Front half of the body of a two-wheeled camera robot, 20,000 a year, for living rooms. Origin mid-axle, x along the axle, -y forward, z up. The rear half meets it at y = 0 and has four hooks at the crown that catch 8.4 mm beyond the seam. In its belly is a slot for the tail, 8 mm wide, that starts at y = 15.5.

- Wheels: 108 mm across, inner faces at x = ±77; their hub bosses, 9.5 mm across, reach in to x = ±73.
- Chassis bosses for 2.9 mm screws: x = ±73.2, y = -10, z = 38 and -24.
- Camera: lens nose at y = -61.2, z = 40; its board faces y = -43, with screws at x = ±13.5, z = 53.5.
- Speaker: 36 mm across, front at y = -55, z = -6.
- Microphone: y = -48.3, z = 55.5.
- Dark visor with the eyes: on the front of the head, screwed from inside to a board that bears on the shell at x = ±31.
- Dock contacts: x = ±20, y = -15, z = -40.
- Power switch: x = -20, z = -35.

A hand may lean on the head with 100 N. No screw may show.

The shell is both the robot's face and the frame for its camera, speaker and switch. Gloss ABS, injection moulded with a 2.4 mm wall, gives the finish and holds screws.

It draws forward, so bosses and pockets run fore and aft. Only the four screw holes and the barbs of the belly hooks lie across the draw, and need slides. It ends 2 mm short of its widest line, which leaves draft right up to the seam. A lip 2 mm high and 1 mm thick aligns the rear half. Two hooks at the belly, and ledges for the other half's hooks at the crown, close the seam where no screw reaches.

The wheels sit in wells of 55.5 mm radius, 1.5 mm clear of the tyre. The four screws pass through the well walls, where the wheels hide them. These walls are 1.2 mm at the seam, against sinks in the skin, but thicken with draft. At the front they are 2.3 mm where they meet the 2.4 mm skin, and a sink line would show in the gloss. So a groove 0.6 mm deep runs in the skin over each wall, and takes the sink in its floor. It widens with the wall, from 2.5 mm at the seam to 3.6 mm at the front, and so draws forward with the skin. Under the body, where the wheels come through, it is a step along the edge. The rear half has the same walls, and its designer is asked to carry the grooves on from the seam, centred on x = ±73.9, with the same width, depth and 0.5° of draft a side.

The lens looks out of a small dish. The speaker sits behind a grille of 1.1 mm holes, and the visor's opening is a cone that seats it flush.

CAD program (build123d, mm):

```python
"""Front shell."""

import functools
import math
from build123d import *

DRAFT = 0.6
LEAD_IN = 0.3  # at the mouth of a bore
HALF_WIDTH = 88.8
DEPTH = (71.5, 62, 15, 3)
TOP = (81.5, 59, 6.5, 2.5)
BOTTOM = (44.5, 39, 8, 3)
WAIST = (8.5, -2.5, 0, 2)  # height of the deepest line
ROLL_POWER = 13
BELLY_FULLNESS = 2.25  # 2 is an ellipse
HEAD_R, HEAD_H, HEAD_Z = 49, 39.5, 60.5
NECK_R = 8
WALL = 2.4
SEAM_LEAD = 2  # each half ends this far short of its widest line, for draft
SEAM_GAP = 0.3
LIP_H, LIP_PLAY, LIP_X = 2, 0.2, 71.5
ARCH_R = 55.5
WELL_X = 74.5  # wall behind each wheel
WELL_WALL, WELL_DRAFT, WELL_HOLE_D = 1.2, 0.5, 12  # as thin as it fills and draws, against sinks in the skin
SINK_GROOVE_W, SINK_GROOVE_DEPTH = 2.5, 0.5  # in the skin over each well wall, which draft thickens; the width is at the seam, and the depth is an inset of the skin, which cuts 0.6 where it slopes toward the wheel
SIDE_SCREW_Y, SIDE_SCREW_Z = 10, {1: 38, -1: -24}  # in the wheel wells
SPOT_D = 6.5
CROWN_HOOKS = ((-5.1, -1.7, 1.7, 5.1), 1, 92.8, 95, 8.4)  # on the rear shell; each catches a ledge behind the visor
BELLY_HOOKS = ((-2, 2), 1.4, -35.6, -38.5, 15.6)  # on the front shell; they catch the end of the tail's slot, where a blade frees them
SEAM_BARB, SEAM_NOSE, SEAM_HOOK_PLAY, LEDGE_W, LEDGE_T = 0.7, 2.4, 0.1, 1.4, 1.4
FAR = 110  # beyond the skin
WINDOW_APEX, WINDOW_TILT, WINDOW_FROM = (0, 5, 70), 60, 40  # the visor sits in a cone from this apex
WINDOW = [(0, 21), (12, 20.8), (24, 18.5), (35, 11), (39, -1), (32, -13), (18.5, -23), (0, -27.5)]  # half of its outline
EYE_TILT = 45
EYE_Y = -5.8
VISOR_BOARD_TOP = 27.5
VISOR_BOARD_TIP = 8
VISOR_PAD_X = 31
MIC_Z, MIC_HOLE_D = 55.5, 1.6
MIC_Y, BOOT_D, BOOT_H, BOOT_GRIP = -48.3, 5.6, 2.4, 0.2
MIC_D = 4
LENS_Z, LENS_HOLE_D, LENS_Y = 40, 5, -61.2
DISH_D, DISH_Y, DISH_TILT = 10.6, -64.6, 26
GASKET_D = 11
GASKET_Y = -58.5
CAMERA_HOLES = 27
CAMERA_Y = -43
CAMERA_REST_W, CAMERA_REST_T = 5, 1  # ribs under its lower corners
GRILLE_Z, GRILLE_PITCH, GRILLE_HOLE_D, GRILLE_RINGS, GRILLE_STRAIGHT = -8, 2.5, 1.1, 4, 6
SPEAKER_Y, SPEAKER_Z, SPEAKER_SCREW_X = -55, -6, 24
SPEAKER_D = 36
SPEAKER_RIM = 1.2
SEAL_SQUEEZED = 1
SPEAKER_SEAT_BORE = 32.4
SWITCH_X, SWITCH_POCKET_W, SWITCH_POCKET_TOP, SWITCH_POCKET_Y = -20, 12, -33.5, -33.5
SWITCH_Z, SWITCH_Y, SWITCH_WALL, SWITCH_SCREW_X = -35.3, -27, 1.8, 9  # y: the face of its board
LEVER_W = 2
LEVER_T = 1.5
SWITCH_TRAVEL = 2
CONTACT_X, CONTACT_W, CONTACT_TOP = 20, 8, -39.9
CONTACT_Y = -15
CONTACT_T = 0.8
TANG_GRIP = 3.5
SLIT_W = 5
COMB_X, COMB_Y, COMB_Z, COMB_PITCH, COMB_SLOTS, COMB_DEPTH = -28.5, -44, -20, 3, 4, 3  # holds the wires of switch and contacts
RIB_T = 1.6
LARGE = (2.9, 5.5, 2.4, 2.3, 3.2, 6)
SMALL = (2.2, 4.2, 1.8, 1.75, 2.4, 4.6)
LARGE_PILOT, LARGE_HOLE, LARGE_BOSS = LARGE[3:]
SMALL_PILOT, SMALL_HOLE, SMALL_BOSS = SMALL[3:]
WIRE_D = 1
SIDES = (1, -1)
UP, DOWN, FORWARD, BACK = (0, 0, 1), (0, 0, -1), (0, -1, 0), (0, 1, 0)
EYE_PLANE = Plane((0, 0, HEAD_Z), x_dir=(1, 0, 0), z_dir=Vector(UP).rotate(Axis.X, EYE_TILT))
CAMERA_SCREWS, CAMERA_RESTS = ([(side * CAMERA_HOLES / 2, LENS_Z + up * CAMERA_HOLES / 2) for side in SIDES] for up in SIDES)
COMB_SLOTS_X = [COMB_X + COMB_PITCH * (k - (COMB_SLOTS - 1) / 2) for k in range(COMB_SLOTS)]


def slope(length, degrees=DRAFT):
    return length * math.tan(math.radians(degrees))


def post(tip, way, d, length):
    """A drafted boss that widens from its tip toward its root."""
    return Solid.make_cone(d / 2, d / 2 + slope(length), length, Plane(tip, z_dir=way))


def cored(mouth, way, d, depth):
    """A drafted hole of the mean diameter d."""
    return Solid.make_cone(d / 2 + slope(depth) / 2, d / 2 - slope(depth) / 2, depth, Plane(mouth, z_dir=way))


def pilot(mouth, way, d, depth):
    """A cored hole with a lead-in."""
    return cored(mouth, way, d, depth).fuse(lead_in(mouth, way, d + slope(depth)))


def lead_in(mouth, way, d):
    return Solid.make_cone(d / 2 + LEAD_IN, d / 2 - LEAD_IN, 2 * LEAD_IN, Plane(mouth, z_dir=way))


def rod(start, way, d, length):
    return Solid.make_cylinder(d / 2, length, Plane(start, z_dir=way))


def block(x, y, z):
    """A box between two values on each axis."""
    return Solid.make_box(*(abs(b - a) for a, b in (x, y, z)), Plane((min(x), min(y), min(z))))


def rib(tip, way, width, across, length, radius=0, draft=DRAFT):
    """A drafted rib or pocket, width along x, that widens from its tip."""
    ends = []
    for depth in (0, length):
        with BuildSketch(Plane(Vector(tip) + Vector(way) * depth, x_dir=(1, 0, 0), z_dir=way)) as end:
            Rectangle(width + 2 * slope(depth, draft), across + 2 * slope(depth, draft))
            if radius:
                fillet(end.vertices(), radius + slope(depth, draft))
        ends.append(end.sketch.face().outer_wire())
    return Solid.make_loft(ends, ruled=True)


def prism(points, x0, x1):
    """An outline of (y, z), drawn out along x."""
    return Solid.extrude(Face(Wire.make_polygon([(x0, y, z) for y, z in points])), (x1 - x0, 0, 0))


def crown(curve, q):
    middle, end, roll, power = curve
    return middle - (middle - end) * q**power - roll * (1 - math.sqrt(1 - q**ROLL_POWER))


def skin_point(x, angle, inset):
    """On the trunk at x, at an angle from the top toward the front, inset from the outer face."""
    q = abs(x) / (HALF_WIDTH - inset)
    waist, s, c = crown(WAIST, q), math.sin(math.radians(angle)), math.cos(math.radians(angle))
    deep = crown(DEPTH, q) + SEAM_LEAD - inset
    high, n = (crown(TOP, q) - waist - inset, 2) if c > 0 else (crown(BOTTOM, q) + waist - inset, BELLY_FULLNESS)
    r = (abs(s / deep) ** n + abs(c / high) ** n) ** (-1 / n)
    return Vector(x, SEAM_LEAD - r * s, waist + r * c)


def trunk_section(x, inset):
    points = [skin_point(x, angle, inset) for angle in range(-90, 270, 15)]
    return Face(Wire(Edge.make_spline(points, periodic=True, parameters=list(range(len(points) + 1)))))


def head(inset):
    ball = Solid.make_sphere(1, Plane((0, 0, 0), x_dir=DOWN, z_dir=(1, 0, 0)))
    return ball.transform_geometry(Matrix([[HEAD_R - inset, 0, 0, 0], [0, HEAD_R + SEAM_LEAD - inset, 0, SEAM_LEAD], [0, 0, HEAD_H - inset, HEAD_Z], [0, 0, 0, 1]]))


@functools.cache
def skin(inset=0):
    """Trunk and head as one solid; its -y half is a shell's."""
    with BuildPart() as body:
        loft([trunk_section((HALF_WIDTH - inset) * math.sin(math.radians(a)), inset) for a in range(-84, 85, 7)])
        add(head(inset))
        if not inset:
            fillet([edge for edge in body.edges() if edge.bounding_box().min.Z > HEAD_Z - NECK_R], NECK_R)
    return body.part.solid()


def before(y):
    return block((-FAR, FAR), (-FAR, y), (-FAR, FAR))


@functools.cache
def half_skin():
    with BuildPart() as half:
        add(skin())
        add(before(-SEAM_GAP / 2), mode=Mode.INTERSECT)
    return half.part.solid()


def well_wall(side, width=WELL_WALL):
    return rib((side * (WELL_X - WELL_WALL / 2), -SEAM_GAP / 2, 0), FORWARD, width, 2 * FAR, FAR, draft=WELL_DRAFT)


def sink_groove(side):
    """Hides the sink over a well's wall, and widens with it."""
    return well_wall(side, SINK_GROOVE_W).cut(skin(SINK_GROOVE_DEPTH))


def wheel_well(side):
    with BuildPart() as well:
        add(rod((side * (WELL_X - WELL_WALL / 2), 0, 0), (side, 0, 0), 2 * ARCH_R, FAR - WELL_X))
        add(before(-SEAM_GAP / 2), mode=Mode.INTERSECT)
        add(well_wall(side), mode=Mode.SUBTRACT)
    return well.part.solid()


def side_screw_holes(side):
    """Spot-faced holes in the wall of a wheel well."""
    holes = []
    for z in SIDE_SCREW_Z.values():
        with BuildPart() as hole:
            add(rod((side * (WELL_X - 2 * WELL_WALL), -SIDE_SCREW_Y, z), (side, 0, 0), LARGE_HOLE, 2 * WELL_WALL))
            add(rod((side * WELL_X, -SIDE_SCREW_Y, z), (side, 0, 0), SPOT_D, WELL_WALL))
        holes.append(hole.part.solid())
    return holes


@functools.cache
def bare_room():
    """The hollow of a shell, less the walls of the wheel wells."""
    with BuildPart() as room:
        add(skin(WALL))
        add(before(LIP_H + 1), mode=Mode.INTERSECT)
        add([well_wall(side) for side in SIDES], mode=Mode.SUBTRACT)
        add(rod((-WELL_X - 1, 0, 0), (1, 0, 0), WELL_HOLE_D, 2 * WELL_X + 2))
    return room.part.solid()


def seam_hooks(sizes, foot, root):
    """Ribs that run on over the seam and end in a barb. Each is free beyond y = foot, and joins the wall along root, its (y, z) corners."""
    places, thickness, back, face, catch = sizes
    out, tip = math.copysign(1, face), catch + SEAM_NOSE
    crest, wall = face + out * SEAM_BARB, root[-1][1]
    outline = [(tip, back - out), (tip, face - out * SEAM_BARB), (catch + 0.4, crest), (catch, crest), (catch, face), (foot, face), *root, (-HEAD_R, wall), (-HEAD_R, back - out)]
    return [(rib((x, tip, (back + wall) / 2), FORWARD, thickness, abs(wall - back), HEAD_R) & prism(outline, x - 2, x + 2)).solids()[0] for x in places]


def belly_hooks():
    return seam_hooks(BELLY_HOOKS, LIP_H, [(LIP_H, WALL * 0.75 - BOTTOM[0])])


def over_seam(hooks):
    return [hook.cut(before(-SEAM_GAP / 2)).solids()[0] for hook in hooks]


def window_cone(play=0):
    plane = Plane(WINDOW_APEX, x_dir=(1, 0, 0), z_dir=Vector(UP).rotate(Axis.X, WINDOW_TILT))
    outline = [Vector(x, y) for x, y in WINDOW + [(-x, y) for x, y in WINDOW[-2:0:-1]]]
    rings = [Wire(Edge.make_spline([plane.from_local_coords((p - p.normalized() * play + Vector(0, 0, WINDOW_FROM)) * k) for p in outline], periodic=True)) for k in (0.5, 1.4)]
    return Solid.make_loft(rings, ruled=True)


def grille_holes():
    """Nested racetracks; each end of a track has three holes more than the one inside it."""
    reach, spots = GRILLE_PITCH * (GRILLE_STRAIGHT - 1) / 2, []
    for ring in range(GRILLE_RINGS):
        r, steps = GRILLE_PITCH * (ring + 0.5), 3 * ring + 2
        spots += [(k * GRILLE_PITCH - reach, side * r) for k in range(GRILLE_STRAIGHT) for side in SIDES]
        spots += [(side * (reach + r * math.sin(math.pi * k / steps)), r * math.cos(math.pi * k / steps)) for k in range(1, steps) for side in SIDES]
    return [rod((x, SPEAKER_Y - 2, GRILLE_Z + z), FORWARD, GRILLE_HOLE_D, 16) for x, z in spots]


def lens_dish():
    rim = Plane((0, DISH_Y, LENS_Z), x_dir=(1, 0, 0), z_dir=Vector(FORWARD).rotate(Axis.X, -DISH_TILT))
    with BuildPart() as dish:
        with BuildSketch(Plane((0, LENS_Y, LENS_Z), x_dir=(1, 0, 0), z_dir=FORWARD)):
            Circle(LENS_HOLE_D / 2)
        with BuildSketch(rim):
            Circle(DISH_D / 2)
        loft()
        add(rod((0, LENS_Y, LENS_Z), BACK, LENS_HOLE_D, GASKET_Y - LENS_Y + 1))
    return dish.part.solid()


def front_openings():
    """What is cut into the front shell from outside."""
    pocket_h = 12
    cuts = [window_cone(), lens_dish(), *grille_holes(), cored((0, MIC_Y - 10, MIC_Z), BACK, MIC_HOLE_D, 9),
            rib((SWITCH_X, SWITCH_POCKET_Y, SWITCH_POCKET_TOP - pocket_h / 2), FORWARD, SWITCH_POCKET_W, pocket_h, 20, 2),
            block([SWITCH_X + side * (LEVER_W + SWITCH_TRAVEL + 1) / 2 for side in SIDES], (SWITCH_POCKET_Y - 1, SWITCH_POCKET_Y + SWITCH_WALL + 1), [SWITCH_Z + side * (LEVER_T + 1) / 2 for side in SIDES])]
    for side in SIDES:
        cuts.append(rib((side * CONTACT_X, CONTACT_Y, CONTACT_TOP - pocket_h / 2), FORWARD, CONTACT_W + 1, pocket_h, 20, 0.4))
        cuts.append(block([side * CONTACT_X + s * SLIT_W / 2 for s in SIDES], (CONTACT_Y - 1, CONTACT_Y + TANG_GRIP + 1), (CONTACT_TOP - CONTACT_T, CONTACT_TOP)))
    places, _, _, face, catch = CROWN_HOOKS  # the room of the crown hooks' barbs is formed through the visor's window
    cuts.append(block((places[0] - LEDGE_W, places[-1] + LEDGE_W), (-2 * catch, SEAM_HOOK_PLAY - catch), (face - 1, face + SEAM_BARB + SEAM_HOOK_PLAY)))
    return cuts


def visor_pad(side):
    """A rib on which one end of the visor board bears."""
    low, high = (EYE_PLANE.from_local_coords((side * VISOR_PAD_X, EYE_Y + y, VISOR_BOARD_TOP)) for y in (-VISOR_BOARD_TIP, 2 * VISOR_BOARD_TIP))
    with BuildPart() as pad:
        add(rib((low.X, high.Y, (low.Z + high.Z) / 2), FORWARD, RIB_T, high.Z - low.Z, HEAD_R))
        split(bisect_by=EYE_PLANE.offset(VISOR_BOARD_TOP))
    return pad.part.solid()


@functools.cache
def front_room():
    deep = 25  # from a boss's tip into the skin
    rim_y = SPEAKER_Y + SPEAKER_RIM
    with BuildPart() as room:
        add(bare_room())
        add([visor_pad(side) for side in SIDES], mode=Mode.SUBTRACT)
        # microphone seat
        add(post((0, MIC_Y + BOOT_H, MIC_Z), FORWARD, BOOT_D + 2.4, deep).cut(rod((0, MIC_Y, MIC_Z), BACK, BOOT_D - BOOT_GRIP, BOOT_H), cored((0, MIC_Y, MIC_Z), FORWARD, MIC_D, deep / 2)), mode=Mode.SUBTRACT)
        # camera
        add(post((0, GASKET_Y, LENS_Z), FORWARD, GASKET_D, deep), mode=Mode.SUBTRACT)
        add([post((x, CAMERA_Y, z), FORWARD, SMALL_BOSS, deep).cut(pilot((x, CAMERA_Y, z), FORWARD, SMALL_PILOT, 13)) for x, z in CAMERA_SCREWS], mode=Mode.SUBTRACT)
        add([rib((x, CAMERA_Y, z), FORWARD, CAMERA_REST_W, CAMERA_REST_T, deep + 2, draft=WELL_DRAFT) for x, z in CAMERA_RESTS], mode=Mode.SUBTRACT)
        # speaker
        seat = (0, SPEAKER_Y - SEAL_SQUEEZED, SPEAKER_Z)
        add(post(seat, FORWARD, SPEAKER_D, deep).cut(cored(seat, FORWARD, SPEAKER_SEAT_BORE, deep)), mode=Mode.SUBTRACT)
        for side in SIDES:
            tip = (side * SPEAKER_SCREW_X, rim_y, SPEAKER_Z)
            tie = rib((side * (SPEAKER_D / 2 + 1.8), rim_y, SPEAKER_Z), FORWARD, 5, RIB_T, deep).cut(rod(seat, BACK, SPEAKER_D + 0.3, deep))
            add(post(tip, FORWARD, SMALL_BOSS, deep).fuse(tie).cut(pilot(tip, FORWARD, SMALL_PILOT, 13)), mode=Mode.SUBTRACT)
        # behind the switch's pocket and the contacts' recesses
        add(rib((SWITCH_X, SWITCH_POCKET_Y + SWITCH_WALL, SWITCH_POCKET_TOP + RIB_T - 6), FORWARD, SWITCH_POCKET_W + 2 * RIB_T, 12, deep, 1), mode=Mode.SUBTRACT)
        for x in (SWITCH_X - SWITCH_SCREW_X, SWITCH_X + SWITCH_SCREW_X):
            add(rib((x, SWITCH_Y, SWITCH_Z + SMALL_BOSS / 2 - 6), FORWARD, SMALL_BOSS, 12, deep, 2).cut(pilot((x, SWITCH_Y, SWITCH_Z), FORWARD, SMALL_PILOT, 14)), mode=Mode.SUBTRACT)
        add([rib((side * CONTACT_X, CONTACT_Y + TANG_GRIP, CONTACT_TOP + RIB_T - 6), FORWARD, CONTACT_W + 1 + 2 * RIB_T, 12, 21, 2) for side in SIDES], mode=Mode.SUBTRACT)
        # wire comb
        slots = [rib((x, COMB_Y - COMB_DEPTH, COMB_Z), BACK, WIRE_D, 2 * RIB_T, COMB_DEPTH) for x in COMB_SLOTS_X]
        add(rib((COMB_X, COMB_Y, COMB_Z), FORWARD, (COMB_SLOTS + 1) * COMB_PITCH - WIRE_D, RIB_T - 0.3, deep).cut(*slots), mode=Mode.SUBTRACT)
        # seam: the ledges for the rear shell's hooks, and this shell's own
        places, _, _, face, catch = CROWN_HOOKS
        add([rib((x, SEAM_HOOK_PLAY + LEDGE_T - catch, face + SEAM_HOOK_PLAY + WALL), FORWARD, LEDGE_W, 2 * WALL, 7) for x in places], mode=Mode.SUBTRACT)
        add(belly_hooks(), mode=Mode.SUBTRACT)
    return room.part.solid()


def seam_lip():
    """Follows the rear shell's rebate."""
    with BuildPart() as lip:
        add(skin(WALL / 2 + LIP_PLAY).rotate(Axis.Z, 180))
        add(block((-LIP_X, LIP_X), (-SEAM_GAP / 2, LIP_H), (-FAR, FAR)), mode=Mode.INTERSECT)
    return lip.part.solid()


with BuildPart() as shell:
    add(half_skin())
    add([sink_groove(side) for side in SIDES], mode=Mode.SUBTRACT)
    add(seam_lip())
    add(front_room(), mode=Mode.SUBTRACT)
    add(over_seam(belly_hooks()))
    add([wheel_well(side) for side in SIDES], mode=Mode.SUBTRACT)
    add([hole for side in SIDES for hole in side_screw_holes(side)], mode=Mode.SUBTRACT)
    add(front_openings(), mode=Mode.SUBTRACT)

result = shell.part
```
